Each jaw of our bolt cutter swings on one of these bolts, and the bolt also sets the cutting edge. With its nut slackened, turning it from the front with a spanner must shift the jaw's pivot sideways by at least 0.3 mm. The user must see which way it is set.

The stack, from the front plate's outer face:
- Front plate: 5.7 mm thick, 13.5 mm hole.
- Jaw: 12 mm thick, 12.5 mm hole. It needs 0.2 mm of side play, even with the nut tight.
- Rear plate: 11.5 mm hole, 4 mm deep from the inner face, then a 1.7 mm floor with an 8.4 mm hole.
- Spring washer, 2 mm, and M8 nut, 6.8 mm high, tightened to 25 N m.

The jaw loads the bolt with 41 kN, shared by the two plates. It goes in from the front. Two per tool, 60,000 a year; oiled, outdoors.

Three journals do the work: 13.4 mm in the front plate, 12.4 mm in the jaw, 11.4 mm in the rear plate, each with 0.1 mm of play. The middle one is offset by 0.4 mm, so a quarter turn from straight outward shifts the pivot by 0.4 mm. The steps are 0.5 mm on the radius, so the offset journal stays inside the larger one and the bolt slides in from the front.

The small journal ends 21.9 mm below the head, on the rear plate's floor. The nut clamps that floor and leaves the jaw its 0.2 mm.

Bending peaks inside the jaw at about 114 N m, or 610 MPa on 12.4 mm. The bolt is 42CrMo4, hardened to 46 HRC, with a 1.5 mm radius where the middle journal runs out into the small one.

It is cold-headed, its thread rolled and its journals turned. The 15 mm hexagon covers the large journal, and a drilled dot shows the throw.

The model, in CadQuery:

```python
"""Eccentric bolt. The nut clamps the floor of the rear plate's counterbore against the small journal's end: that holds the setting and leaves the jaw free."""

from math import cos, radians, tan
import cadquery as cq

PLAY, SIDE_PLAY = 0.1, 0.2  # on the diameter of each journal; of the jaw between the plates
PAD_T = 12
JAW_HOLE = 12.5
FRONT_T = 5.7  # the front plate is ground, as it sets the jaws' side play
FRONT_HOLE, REAR_HOLE, REAR_DEPTH = 13.5, 11.5, 4  # the rear one is a counterbore, measured from the inner face
JAW_BOLT_AF, JAW_BOLT_HEAD = 15, 4.5
JAW_THREAD, JAW_PITCH, JAW_THREAD_L, JAW_BOLT_L = 8, 1.25, 10, 34.5  # M8
JAW_NECK, NECK_ROOT = JAW_THREAD - 0.65 * JAW_PITCH, 0.5  # left as headed behind the thread, and its fillet
SHOULDER, SHOULDER_R = FRONT_T + PAD_T + SIDE_PLAY, 1.5  # below the head; here the small journal runs out into the offset one
JOURNAL_END, JOURNAL_CHAMFER = SHOULDER + REAR_DEPTH, 0.3  # on the counterbore's floor
ECCENTRIC = 0.4
INDEX_D, INDEX_DEPTH, INDEX_AT = 2.5, 0.3, 3  # a drilled dot on the head shows where it points
TIP_CHAMFER = 0.6


def hexagon(flats, height):
    """A bolt head on z = 0, its corners chamfered at 30 degrees."""
    rim, drop = 0.6 * flats, 0.12 * flats * tan(radians(30))
    blank = (
        cq.Workplane("XZ")
        .polyline([(0, 0), (rim, 0), (rim, height - drop), (0.48 * flats, height), (0, height)])
        .close()
        .revolve(360, (0, 0, 0), (0, 1, 0))
    )
    return cq.Workplane("XY").polygon(6, flats / cos(radians(30))).extrude(height).intersect(blank)


small = (REAR_HOLE - PLAY) / 2
runout = (
    cq.Workplane("XZ")
    .moveTo(small + SHOULDER_R, -SHOULDER)
    .circle(SHOULDER_R)
    .revolve(360, (0, 0, 0), (0, 1, 0))
)

bolt = (
    hexagon(JAW_BOLT_AF, JAW_BOLT_HEAD)
    .union(cq.Workplane("XY").circle((FRONT_HOLE - PLAY) / 2).extrude(-FRONT_T))
    .union(cq.Workplane("XY").center(ECCENTRIC, 0).circle((JAW_HOLE - PLAY) / 2).extrude(-SHOULDER))
    .cut(runout)
    .union(cq.Workplane("XY", origin=(0, 0, -SHOULDER)).circle(small).extrude(-REAR_DEPTH))
    .faces("<Z").edges().chamfer(JOURNAL_CHAMFER)
)

neck_root = cq.selectors.BoxSelector(
    (-JAW_THREAD / 2, -JAW_THREAD / 2, -JOURNAL_END - 0.1),
    (JAW_THREAD / 2, JAW_THREAD / 2, -JOURNAL_END + 0.1),
    boundingbox=True,
)
bolt = (
    bolt.union(cq.Workplane("XY").circle(JAW_NECK / 2).extrude(-JAW_BOLT_L))
    .edges(neck_root).fillet(NECK_ROOT)
    .union(cq.Workplane("XY", origin=(0, 0, -JAW_BOLT_L)).circle(JAW_THREAD / 2).extrude(JAW_THREAD_L))
    .faces("<Z").edges().chamfer(TIP_CHAMFER)
    .cut(cq.Workplane("XY", origin=(INDEX_AT, 0, JAW_BOLT_HEAD)).circle(INDEX_D / 2).extrude(-INDEX_DEPTH))
)

result = bolt
```
